A drone's rear right arm is a trough open at the bottom, with motor and lamp leads inside. This part closes it and holds the lamp that shines down from under the motor.

Sizes in mm from the arm's hinge pin, z 0 at the knuckle's underside, x outward, y ahead. The arm's lower edge is level at z 2.4 and is to be closed from x 8.5 outward. The beam is about 12 wide, and the pod round the motor reaches x 83 and spans y −13.9 to 9.3. Two 3.6 mm bosses on the centre line, at x 22 and 50, end at z 3.1 and take 1.7 × 5 tapping screws with 3.2 mm heads. The lowest lead hangs 0.8 below the edge. The lamp's lens is 5 mm across with a 6.6 mm flange inside, centred on (70.7, −2.5).

It bears only handling, outdoors in dry weather. Quantity: one per aircraft, 100,000 a year.

With hardly any load, the cover can be a thin tray: 0.9 mm walls in glass-filled nylon, which keeps a long, narrow piece straight. It follows the arm's outline and is 2.4 mm deep. Inside that leaves 1.5 mm, so the lowest lead isn't pinched. The lower edge is rounded to 2.2 mm.

It begins 0.1 mm beyond x 8.5, so it doesn't touch the knuckle.

Two posts meet the arm's bosses. Each ends in a flared socket 0.7 mm deep that centres on the boss, and a 3.7 mm recess from below sinks the screw's head, with 1 mm of plastic left to clamp.

The lens drops into a 5.08 mm hole from inside, and its flange rests on the floor. Everything draws in one direction, so a plain two-part mould makes it.

The model, in CadQuery:

```python
"""Rear right cover."""

import math
import cadquery as cq

BOSS_D = 3.6
CLEAR_D = 1.9
HEAD_ROOM_D = 3.8
LENS_D = 5
KNUCKLE_H = 11.8
POD = (70.7, -2.5)
SCREWS = [(22, 0), (50, 0)]
PLAN = [(-6.3, -6.3, 5.9), (59.3, -5.9, 6), (64.3, -13, 10.5), (73, -14.2, 10.5), (83.4, -8.2, 4.5), (82.4, -0.4, 3.6),
        (73.4, 9.4, 9), (65.4, 9.1, 10), (60, 5.6, 8), (14, 6, 30), (-7.9, 8.2, 6.8)]
PLAN_Z = -4  # the height at which the plan is drawn; the walls narrow upward from it
DRAFT = 0.7
COVER_WALL = 0.9
COVER_X = 8.5
COVER_H = 2.4
SOCKET_H = 0.7


def turns(corners):
    """Anticlockwise round an outline: each corner, the directions into and out of it, its turn and its radius."""
    points = [cq.Vector(x, y) for x, y, _ in corners]
    for k, point in enumerate(points):
        into = (point - points[k - 1]).normalized()
        out = (points[(k + 1) % len(points)] - point).normalized()
        yield point, into, out, math.atan2(into.cross(out).z, into.dot(out)), corners[k][2]


def outline(corners, z, inset=0):
    """The outline of straights and arcs at height z, drawn in by inset."""
    bends = []
    for point, into, out, turn, radius in turns(corners):
        inward = cq.Vector(-(into + out).y, (into + out).x).normalized()
        point = point + inward * (inset / math.cos(turn / 2))
        reach = (radius - math.copysign(1, turn) * inset) * abs(math.tan(turn / 2))
        bends.append((point - into * reach, point + out * reach))
    last = bends[-1][1]
    wire = cq.Workplane("XY", origin=(0, 0, z)).moveTo(last.x, last.y)
    for start, end in bends:
        wire = wire.lineTo(start.x, start.y).tangentArcPoint((end.x, end.y), relative=False)
    return wire.close()


def cover_body(inset=0):
    """The outer body of an arm's cover, or the room in it; it runs on above the rim."""
    narrowing = (inset - PLAN_Z) * math.tan(math.radians(DRAFT))
    return (
        outline(PLAN, inset, inset - 0.1 + narrowing)
        .extrude(KNUCKLE_H + 1 - inset, taper=DRAFT)
        .faces("<Z").edges().fillet(2.2 - inset)
    )


def pegs(points, d, z0, z1, draft=0):
    """Round bosses or core pins, d across at z0 and narrowing toward z1."""
    pins = cq.Workplane("XY", origin=(0, 0, z0)).pushPoints(points).circle(d / 2)
    return pins.extrude(z1 - z0, taper=draft) if draft else pins.extrude(z1 - z0)


cover = (
    cover_body()
    .cut(cover_body(COVER_WALL))
    .intersect(
        cq.Workplane("XY", origin=(COVER_X + 0.1, 0, -1))
        .box(100, 60, COVER_H + 1, centered=(False, True, False))
    )
)

# each boss has a flared socket for the arm's boss, which locates the cover
z = COVER_H - 0.3
cover = (
    cover
    .union(pegs(SCREWS, HEAD_ROOM_D + 1.7, 0.5, z + 1 + SOCKET_H))
    .cut(pegs(SCREWS, HEAD_ROOM_D - 0.1, z - 4, z))
    .cut(pegs(SCREWS, CLEAR_D, z, z + 1))
    .cut(pegs(SCREWS, BOSS_D + 0.08, z + 1, z + 1 + SOCKET_H, -12))
)

# the lamp's hole
result = cover.cut(pegs([POD], LENS_D + 0.08, COVER_WALL / 2 - 1.5, COVER_WALL / 2 + 1.5))
```
